We need the tube that joins the two end blocks of a small electric cylinder and guides its piston. It is 127.5 mm long; positions are from the rear end and the bore axis.

Each block enters the bore with a 24.95 mm spigot, 8 mm long, and is held by four M5 screws on a 28 mm square, reaching 12 mm in. The piston runs on 24.92 mm guide rings. Two shoes, 5.94 mm wide, stand out from it at top and bottom to 15 mm from the axis and stop it turning against 0.48 N m. Magnetic switches drop into a T-slot on each side: mouth 5.5 mm, 6.5 mm inside, 5 mm deep. They sense a magnet on the piston. An M5 breather with a 7 mm head goes in 21 mm from the rear, 25° above level, and its hole also admits a grease needle.

Axial load is 1,360 N. The section must stay within 40 mm square. Make 800 a year.

Almost everything asked for runs the full length, so one extruded section does most of the work. At 800 pieces that is about 100 m of 6063-T6 profile a year.

The section is 39 mm square with a 25 mm bore, reamed for the guide rings. Two channels, 6.2 mm wide and 31 mm across both, give the shoes 0.26 mm of side play and 0.5 mm at the tip. The T-slots leave 2 mm of non-magnetic wall between switch and bore.

Four 4.2 mm holes come with the profile at tapping size. They are tapped M5 for 15 mm at each end, so the screws do not bottom. About 800 mm² of metal carries 1,360 N at 1.7 MPa.

After sawing, the ends are faced and get a 0.8 mm lead-in for the rings and spigots. The breather's port is drilled and spot-faced 7.5 mm wide for its head. Eight small V-grooves run along the outside.

The part in FreeCAD (millimetres):

```python
"""Barrel."""

import math

import FreeCAD as App
import Part
from FreeCAD import Vector

OVERTRAVEL = 1
TAP_DRILL = {3: 2.5, 4: 3.3, 5: 4.2}
BARREL_SIDE, BARREL_LENGTH, CORNER_R, BORE = 39, 127.5, 5, 25
GROOVE_OFFSET, GROOVE_WIDTH, GROOVE_VEE, GROOVE_R = 10, 4.4, 3, 1
SLOT_MOUTH, SLOT_LIP, SLOT_WIDTH, SLOT_DEPTH = 5.5, 1.2, 6.5, 5  # T-slot for cylinder switches
PROFILE_R = 0.4
CHANNEL_WIDTH, CHANNEL_SPAN, BORE_LEAD = 6.2, 31, 0.8
TIE_SQUARE, TIE_SCREW = 28, 5
TIE_TAP = 15
BLOCK_LENGTH = 20
SPIGOT_LENGTH = 8
BUMPER_THICK = 4
PORT_ANGLE, PORT_THREAD, PORT_SEAT, PORT_SEAT_D = 25, 5, 18.5, 7.5
GREASE_AT = 8
REAR_STOP_X = BLOCK_LENGTH + SPIGOT_LENGTH + BUMPER_THICK
PISTON_X = REAR_STOP_X + OVERTRAVEL
OUTWARD = Vector(math.cos(math.radians(PORT_ANGLE)), math.sin(math.radians(PORT_ANGLE)), 0)
PORT = Vector(0, 0, PISTON_X + GREASE_AT - BLOCK_LENGTH) + OUTWARD * PORT_SEAT  # on the barrel
Z = Vector(0, 0, 1)


def square(side):
    return [(x * side / 2, y * side / 2) for x, y in ((1, 1), (-1, 1), (-1, -1), (1, -1))]


TIE_HOLES = square(TIE_SQUARE)


def rounded_rectangle(length, width, radius):
    x, y = length / 2 - radius, width / 2 - radius
    centres = [Vector(x, y, 0), Vector(-x, y, 0), Vector(-x, -y, 0), Vector(x, -y, 0)]
    arcs = [Part.makeCircle(radius, c, Z, 90 * i, 90 * i + 90) for i, c in enumerate(centres)]
    edges = []
    for i, arc in enumerate(arcs):
        following = arcs[(i + 1) % 4]
        edges += [arc, Part.makeLine(arc.Vertexes[-1].Point, following.Vertexes[0].Point)]
    return Part.Face(Part.Wire(edges))


def disc(radius, x=0, y=0):
    return Part.Face(Part.Wire([Part.makeCircle(radius, Vector(x, y, 0))]))


def groove_profile():
    slope = math.atan2(GROOVE_WIDTH / 2, GROOVE_VEE)
    centre = -GROOVE_VEE + GROOVE_R / math.sin(slope)
    x, y = centre - GROOVE_R * math.sin(slope), GROOVE_R * math.cos(slope)
    low, high = Vector(0, -GROOVE_WIDTH / 2, 0), Vector(0, GROOVE_WIDTH / 2, 0)
    start, end = Vector(x, y, 0), Vector(x, -y, 0)
    return Part.Face(Part.Wire([
        Part.makeLine(low, high),
        Part.makeLine(high, start),
        Part.Arc(start, Vector(centre - GROOVE_R, 0, 0), end).toShape(),
        Part.makeLine(end, low),
    ]))


def barrel_section(bore=BORE):
    half = BARREL_SIDE / 2
    groove = groove_profile()
    cuts = []
    for angle in (0, 90, 180, 270):
        for y in (GROOVE_OFFSET, -GROOVE_OFFSET):
            cuts.append(groove.translated(Vector(half, y, 0)).rotated(Vector(0, 0, 0), Z, angle))
    mouth_length = 2 * SLOT_DEPTH - 1
    slot = rounded_rectangle(SLOT_DEPTH - SLOT_LIP, SLOT_WIDTH, PROFILE_R)
    for side in (1, -1):
        corner = Vector(side * half - mouth_length / 2, -SLOT_MOUTH / 2, 0)
        cuts.append(Part.makePlane(mouth_length, SLOT_MOUTH, corner))
        cuts.append(slot.translated(Vector(side * (half - (SLOT_LIP + SLOT_DEPTH) / 2), 0, 0)))
    cuts.append(disc(bore / 2))
    cuts.append(rounded_rectangle(CHANNEL_WIDTH, CHANNEL_SPAN, PROFILE_R))
    for x, y in TIE_HOLES:
        cuts.append(disc(TAP_DRILL[TIE_SCREW] / 2, x, y))
    return rounded_rectangle(BARREL_SIDE, BARREL_SIDE, CORNER_R).cut(cuts).Faces[0]


barrel = barrel_section().extrude(Vector(0, 0, BARREL_LENGTH))

cuts = []
for z in (0, BARREL_LENGTH):
    for x, y in TIE_HOLES:
        cuts.append(Part.makeCylinder(TIE_SCREW / 2, 2 * TIE_TAP, Vector(x, y, z - TIE_TAP)))
for z, direction in ((0, Z), (BARREL_LENGTH, Vector(0, 0, -1))):
    cuts.append(Part.makeCone(BORE / 2 + BORE_LEAD, BORE / 2 - BORE_LEAD, 2 * BORE_LEAD,
                              Vector(0, 0, z), direction))
cuts.append(Part.makeCylinder(PORT_SEAT_D / 2, BORE, PORT, OUTWARD))
cuts.append(Part.makeCylinder(PORT_THREAD / 2, PORT_SEAT, PORT, OUTWARD * -1))
for tool in cuts:
    barrel = barrel.cut(tool)

result = barrel.removeSplitter()
Part.show(result)
```
